When a toy truck turns into a robot, each cab door slides 20 mm outward with its front wheel. This part guides and moves one door; the same part serves both sides, 200,000 a year.

Distances are from the cab's middle plane, door shut, with heights from the guides' axis.
- Cab frame: two round guides, 26 mm apart, from 29 to 43 mm; bore 8.1 mm, narrowing to 7.8 outward.
- Door: two bosses, 4.6 mm across with 1.8 mm holes, on the same axes, ending at 39 mm.
- Slider on the middle plane: midway between the guides a wedge, about 3 mm wide, rises and pushes outward. Its flat is 2.3 mm out, its flank 39° from vertical.
- Return spring midway: 5 mm outside, 4.4 inside, from 8 mm to a cup at 41 mm; 0.8 to 1.6 N.

Allow 50 g for the door with its wheel. Light grease only.

Two rods in two guides keep the door from turning, and acetal slides in the frame's ABS with little friction. The rods are 7.6 mm across, which leaves at least 0.2 mm of play. They reach from 5.8 to 44.4 mm, so with the door fully out they still fill the whole length of the guides.

A bar 2.2 mm thick joins the rods. In its middle a rounded nose, 2 mm in radius, rides on the wedge and stands 0.2 mm clear of it when the door is shut. On the other side a 3.6 mm stud keeps the spring straight, and stops 2 mm short of the cup's floor at full stroke.

Solid rods would sink and warp, so they are cored from both ends up to a 1.5 mm web. The outer bores take the door's bosses; the inner ones let a screw and driver through to the web. The mould splits along the rods.

The model, in CadQuery:

```python
"""Arm carrier."""

import math
import cadquery as cq

WALL = 1.5
DRAFT = 1.0
BORE_DRAFT = 0.6
CLEAR_D = 2.6
HEAD_ROOM_D = 5.0
BOSS_D = 4.4
ARM_SPAN = 26.0
ARM_D = 7.6
ARM_NOSE_Y = 4.5
ARM_NOSE_R = 2.0
ARM_SEAT_Y = 8.0
ARM_WEB_Y = 39.0


def stud(at, a, b, d):
    """A peg along y from its root at a to its chamfered tip at b."""
    return (
        cq.Workplane("XZ", origin=(at[0], a, at[1]))
        .circle(d / 2)
        .extrude(a - b)
        .faces(">Y")
        .edges()
        .chamfer(0.3)
    )


def bore(at, outside, web, end):
    """The well for a screw's head and driver, the hole through its floor and the drafted socket beyond the web."""
    floor = web - WALL
    mouth = HEAD_ROOM_D / 2 + 0.01 * (floor - outside)
    socket = (BOSS_D + 0.5) / 2
    return (
        cq.Workplane("XY", origin=(at[0], 0, at[1]))
        .polyline([
            (0, outside),
            (mouth, outside),
            (HEAD_ROOM_D / 2 - 0.05, floor),
            (CLEAR_D / 2, floor),
            (CLEAR_D / 2, web),
            (socket - (end - web) * math.tan(math.radians(BORE_DRAFT)), web),
            (socket, end),
            (0, end),
        ])
        .close()
        .revolve(360, (0, 0, 0), (0, 1, 0))
    )


back = ARM_SEAT_Y - 2.2
rods = [(-ARM_SPAN / 2, 0), (ARM_SPAN / 2, 0)]

carrier = (
    cq.Workplane("XY", origin=(0, (back + ARM_SEAT_Y) / 2, 0))
    .rect(ARM_SPAN, ARM_SEAT_Y - back)
    .extrude(3.4, both=True, taper=DRAFT)
)
for at in rods:
    carrier = carrier.union(stud(at, back, 44.4, ARM_D))

nose = (
    cq.Workplane("YZ")
    .center(ARM_NOSE_Y + 0.5, 0)
    .slot2D(1 + 2 * ARM_NOSE_R, 2 * ARM_NOSE_R)
    .extrude(2.5, both=True)
)
carrier = carrier.union(nose).union(stud((0, 0), ARM_SEAT_Y - 1, ARM_SEAT_Y + 11, 3.6))

for at in rods:
    carrier = carrier.cut(bore(at, back, ARM_WEB_Y, 44.4))

result = carrier
```
